This part holds the motor of a robot joint (300 N m rated, about 550 N m in a brake stop) and passes its torque and heat to the joint's housing; 800 are needed a year. Measured from the reducer's back face, it must take:
the reducer's Ø105 nose, 2 mm long, then a bearing plate of Ø105 with a 4 mm rim; a stator of Ø94, its core from 18.5 to 44.5 mm and its windings to 51.5 mm, with three Ø3.6 leads and a thermistor's lead of Ø2; and a ball bearing of Ø47 x 7 from 55 to 62 mm, held from behind by a brake with three M4 screws on Ø72.
Twelve M5 screws of class 10.9 on Ø117.5 clamp it between the Ø126 reducer, which has a Ø4 dowel and three holes for M3 screws on the same circle, and the housing, whose bore is Ø126 round the flange and Ø108 behind that seat, and a cover with an 89 mm bore fits on its back with three M3 screws on Ø97.5.

Torque and heat both leave through the clamped joint, so the case gets a 6 mm flange there and is made of 6061, which conducts well. Left dry, the flange holds by friction: 12 × 9 kN × 0.15 × 0.059 m = 950 N m, against 550.

It is a round part with several concentric seats, so it is turned. The Ø105 recess fits the reducer's nose, which centres the case; the flange's rim, Ø125.6, stays clear. The reducer's dowel has a 4.3 mm hole, since it only lines up the screws.

The wall round the stator is 6 mm. The core stops on a step at 44.5 mm. At the back a 2 mm lip locates the bearing, which the brake then shuts in. A 2 mm boss of Ø88.88 centres the cover.

A 19 mm slot, open to the back and the side, lets the leads through as the stator slides in. Three M3 threads midway between the M5 holes hold case and reducer together on the bench.

The model, in FreeCAD:

```python
"""Medium motor case. z = 0 is the joint's output end; the reducer's back face, from which the brief measures, is z = 49."""

import FreeCAD as App
import Part
from FreeCAD import Vector
from math import cos, hypot, radians, sin, tan

PILOT_L = 2
PLATE_RIM = 4
BEARING_W = 7
CASE_LIP = 2
CASE_FLANGE_T = 6
CASE_BOSS = 2
GEAR_PIN_HOLE = 4.3  # round the reducer's dowel of 4
SKIRT_PLAY = 0.12
BRAKE_ANGLES = (0, 120, 240)
CARRIER_ANGLES = (60, 180, 300)
CASE_ANGLES = (30, 150, 270)  # each midway between two of the reducer's screws

skirt = (106, 89)  # outside and bore, round the brake
screw_pcd = sum(skirt) / 2

gear_d = 126
gear_l = 49  # output end to the reducer's back
plate_d = 105  # of the bearing plate, which the reducer's back shuts in
gear_pilot = 108  # bore of the ring that reducer and motor case are screwed to
gear_screws = (12, 5, 50, 117.5)  # count, thread, length, circle
stator = (94, 62, 60.5, 40, 7)  # outside, bore, front, length, end turns
case_d = 106
lead_slot = 19.05  # width
bearing_d = 47
brake_screws = (3, 4, 20, 72)

gear_seat = gear_l + CASE_FLANGE_T
plate_rim = gear_l + PILOT_L  # the bearing plate's front, at its rim
stack_end = stator[2] + stator[3] - stator[4]
stator_end = stator[2] + stator[3]
rear_bearing = stator_end + 1.5 + CASE_LIP
case_end = rear_bearing + BEARING_W

PITCH = {3: 0.5}
FREE = {5: 5.5}
UP, DOWN = Vector(0, 0, 1), Vector(0, 0, -1)
LEAD = 1.5  # the cutters start this far outside the face


def polar(r, angle, z=0):
    return Vector(r * cos(radians(angle)), r * sin(radians(angle)), z)


def spread(count):
    """Angles of a ring of screws; 0 stays free for the dowel."""
    return [(k + 0.5) * 360 / count for k in range(count)]


def broken(points):
    """An outline's corners; one with a third number is chamfered by it."""
    out = []
    for k, p in enumerate(points):
        if len(p) == 2:
            out.append(p)
            continue
        for q in (points[k - 1], points[(k + 1) % len(points)]):
            share = p[2] / hypot(q[0] - p[0], q[1] - p[1])
            out.append((p[0] + (q[0] - p[0]) * share, p[1] + (q[1] - p[1]) * share))
    return out


def turned(points):
    """A round piece from its half section (radius, z)."""
    spots = [Vector(r, 0, z) for r, z in broken(points)]
    face = Part.Face(Part.makePolygon(spots + spots[:1]))
    return face.revolve(Vector(0, 0, 0), UP, 360)


def through_hole(at, way, d, depth):
    """A drilled hole from a point on a face."""
    return Part.makeCylinder(d / 2, depth + 2 * LEAD, at - way * LEAD, way)


def blind_tapped(at, m, length):
    """A tapped hole down from a point on a face."""
    r, core, depth = m / 2, (m - PITCH[m]) / 2, length + 3 * PITCH[m]
    hole = turned([(0, LEAD), (r, LEAD), (r, -length), (core, -length), (core, -depth),
                   (0, -depth - core * tan(radians(31)))])
    return hole.translated(at)


def motor_case_profile():
    """Its flange is clamped between reducer and housing, and so gives the motor's and the board's heat to the housing. The boss at its back centres the carrier."""
    stator_r, seat, pilot, boss = stator[0] / 2, (bearing_d + 0.02) / 2, (gear_pilot - 0.2) / 2, (skirt[1] - SKIRT_PLAY) / 2
    recess, wall, shoulder = plate_rim + PLATE_RIM, rear_bearing - CASE_LIP, case_end - CASE_BOSS
    rim = (gear_d - 0.4) / 2
    return [(plate_d / 2, gear_l, 0.3), (rim, gear_l, 0.3), (rim, gear_seat, 0.5),
            (pilot, gear_seat), (pilot, gear_seat + 5, 0.5), (case_d / 2, gear_seat + 5), (case_d / 2, shoulder, 0.5),
            (boss, shoulder), (boss, case_end, 0.4), (seat, case_end, 0.4), (seat, rear_bearing),
            (seat - 2.5, rear_bearing), (seat - 2.5, wall), (stator_r - 1.5, wall),
            (stator_r - 1.5, stack_end), (stator_r, stack_end), (stator_r, recess, 0.3), (plate_d / 2, recess)]


def case_flange_holes():
    """For the reducer's screws and dowel, and for the three screws that keep the drive together outside its housing.
    The reducer's nose centres the case, so the dowel has room."""
    count, m, _, circle = gear_screws
    return ([through_hole(polar(circle / 2, a, gear_l), UP, FREE[m], CASE_FLANGE_T) for a in spread(count)]
            + [through_hole(Vector(0, circle / 2, gear_l), UP, GEAR_PIN_HOLE, CASE_FLANGE_T)]
            + [through_hole(polar(circle / 2, a, gear_l), UP, 3, CASE_FLANGE_T) for a in CASE_ANGLES])


def case_back_holes():
    """For the brake, and for the carrier: those for the brake go through the back wall, the carrier's are blind, as they lie outside the stator."""
    _, m, _, circle = brake_screws
    wall = BEARING_W + CASE_LIP
    return ([through_hole(polar(circle / 2, a, case_end), DOWN, m, wall) for a in BRAKE_ANGLES]
            + [blind_tapped(polar(screw_pcd / 2, a, case_end - CASE_BOSS), 3, wall - CASE_BOSS) for a in CARRIER_ANGLES])


def lead_slot_cutter():
    """Open to the back and to the side, so that the motor's leads and their plugs go through as the stator slides in."""
    r = lead_slot / 2
    y, floor = stator[0] / 2 - 10 + r, stack_end + 2  # the middle of its round end, and its floor
    left, right = Vector(-r, y, floor), Vector(r, y, floor)
    far_left, far_right = Vector(-r, y + 30, floor), Vector(r, y + 30, floor)
    edges = [Part.Arc(left, Vector(0, y - r, floor), right).toShape(),
             Part.LineSegment(right, far_right).toShape(),
             Part.LineSegment(far_right, far_left).toShape(),
             Part.LineSegment(far_left, left).toShape()]
    return Part.Face(Part.Wire(edges)).extrude(Vector(0, 0, case_end - floor + 1))


case = turned(motor_case_profile())
case = case.cut(lead_slot_cutter())
case = case.cut(case_flange_holes() + case_back_holes())

result = case.removeSplitter()
Part.show(result)
```
